- Two of these line the gap between the telescoping tubes of a music stand's post. They guide the inner tube and stop it at both ends of its travel.
- Datum: the inner tube's lower end. That tube is 25 mm outside and 22.6 mm inside.
- It has 6.2 mm holes through both walls, 12 and 38 mm above the datum.
- The outer tube's bore is 27.6 mm.
- At the top, the parts must meet a ring of jaws, 25.35 mm inside, with 50 mm of the inner tube still in the outer one.
- At the bottom, they land on a steel ring, 23 mm inside and 27 mm outside, with up to 150 N.
- A push on the desk presses about 210 N sideways at each end.
- They run dry.
- 100,000 a year.

The part must slide dry on coated steel, so I mould it in acetal. It is half a shell, because its two pegs have to enter the tube's holes from the side. Once the tube is in the post, the outer tube keeps both halves on, so nothing else fastens them.

The outside is 27.2 mm across, which leaves 0.2 mm on each side in the bore. The wall is about 1 mm. It reaches 50 mm up the tube, so its top edge meets the jaws just as the required overlap is left.

The two 6 mm pegs carry the pull at that top stop. At the bottom, a toe 1 mm thick lies under the tube's end, so the landing load goes straight through the toe and not into the pegs.

Each half stops short of the middle, which leaves 5 mm between the pair. The mould opens with a straight pull.

CAD program (FreeCAD, mm):

```python
"""Stop shell."""

import FreeCAD as App
import Part
from FreeCAD import Vector

POST_WALL = 1.2
OUTER_D = 30
INNER_D = 25
BORE_PLAY = 0.4  # of whatever slips into a tube; these have a scarfed seam and a bore within 0.2
OVERLAP, SHELL_TOE, SHELL_GAP, SHELL_PLAY = 50, 1, 5, 0.15  # two stop shells keep this much of the inner tube in the outer one
PEG_D = 6
PEG_Z = (12, 38)
OUTER_BORE, INNER_BORE = OUTER_D - 2 * POST_WALL, INNER_D - 2 * POST_WALL
SHELL_D, SHELL_BORE = OUTER_BORE - BORE_PLAY, INNER_D + SHELL_PLAY

toe = Vector(0, 0, -SHELL_TOE)
shell = Part.makeCylinder(SHELL_D / 2, OVERLAP + SHELL_TOE, toe)
shell = shell.makeFillet(0.5, [e for e in shell.Edges if e.BoundBox.ZMax < 0])
shell = shell.cut(Part.makeCylinder(INNER_BORE / 2, OVERLAP + SHELL_TOE, toe))
shell = shell.cut(Part.makeCylinder(SHELL_BORE / 2, OVERLAP))

half = Part.makeBox(2 * SHELL_D, SHELL_D, 4 * OVERLAP, Vector(-SHELL_D, SHELL_GAP / 2, -2 * OVERLAP))

pegs = [
    Part.makeCylinder(PEG_D / 2, POST_WALL + 0.8, Vector(0, SHELL_BORE / 2 + 0.3, z), Vector(0, -1, 0))
    for z in PEG_Z
]

result = shell.common(half).multiFuse(pegs).removeSplitter()
Part.show(result)
```
